One M3 screw locks a network card to its server and must stay with the card, hidden when undone. Heights run outward from the front of a 1 mm steel ear that lies on the chassis: a steel sleeve on the ear ends at 7.6 mm, with a 4.8 mm bore that narrows to 3.7 mm below 0.8 mm, and a return spring of 4.5 mm outside diameter stands in it and pushes the head outward. The screw should enter the chassis thread by at least 4 mm, find it when it lies up to 0.3 mm aside, and take its torque from a plastic knob moulded round its head, or from a PH1 driver if it sticks; the knob's outer end is at 15.5 mm when undone, where its skirt catches behind a flange on the sleeve and keeps the spring from pushing the screw out.

Undone, the point ends flush with the back of the ear, at -1 mm, so it can't scratch the chassis. The head's underside is at 12.2 mm, which leaves 4.6 mm of travel before it lands on the sleeve. The screw then reaches 4.6 mm into the chassis. A 1 mm point takes the first part, and 3.6 mm of full thread remains, about seven pitches.

The point narrows to 1.8 mm to find a thread that lies aside. The 3 mm shank has 0.35 mm of room all round in the sleeve's narrow end.

Stainless steel 304 is cold-headed, which needs a plain shape without undercuts; thread and head knurl are rolled. The head is 5.6 mm across, wider than the 4.8 mm bore, so steel stops on steel. It is 3.3 mm high to give the plastic a grip, and its cross recess is 1.6 mm deep with a coned core.

CAD program (CadQuery, mm):

```python
"""Thumbscrew."""

import cadquery as cq

SHEET = 1
SCREW_D = 3
KNOB_TO = 15.5
HEAD_D, HEAD_H = 5.6, 3.3
CROSS_L, CROSS_W, CROSS_DEPTH, CORE_D, CORE_TIP_D = 3.2, 0.8, 1.6, 2.5, 0.9  # for a PH1 driver; straight wings
POINT_D = 1.8
POINT_L = 1
HEAD_Z = KNOB_TO - HEAD_H


def cross_recess():
    top = cq.Workplane("XY", origin=(0, 0, KNOB_TO))
    wing = top.rect(CROSS_L, CROSS_W).extrude(-CROSS_DEPTH)
    return wing.union(top.rect(CROSS_W, CROSS_L).extrude(-CROSS_DEPTH))


r, floor = SCREW_D / 2, KNOB_TO - CROSS_DEPTH
screw = (
    cq.Workplane("XZ")  # point, shank, knurled head, and the cone of its recess
    .polyline([(0, -SHEET), (POINT_D / 2, -SHEET), (r, POINT_L - SHEET), (r, HEAD_Z), (HEAD_D / 2, HEAD_Z),
               (HEAD_D / 2, KNOB_TO), (CORE_D / 2, KNOB_TO), (CORE_TIP_D / 2, floor), (0, floor)])
    .close()
    .revolve(360, (0, 0, 0), (0, 1, 0))
    .cut(cross_recess())
)

result = screw
```
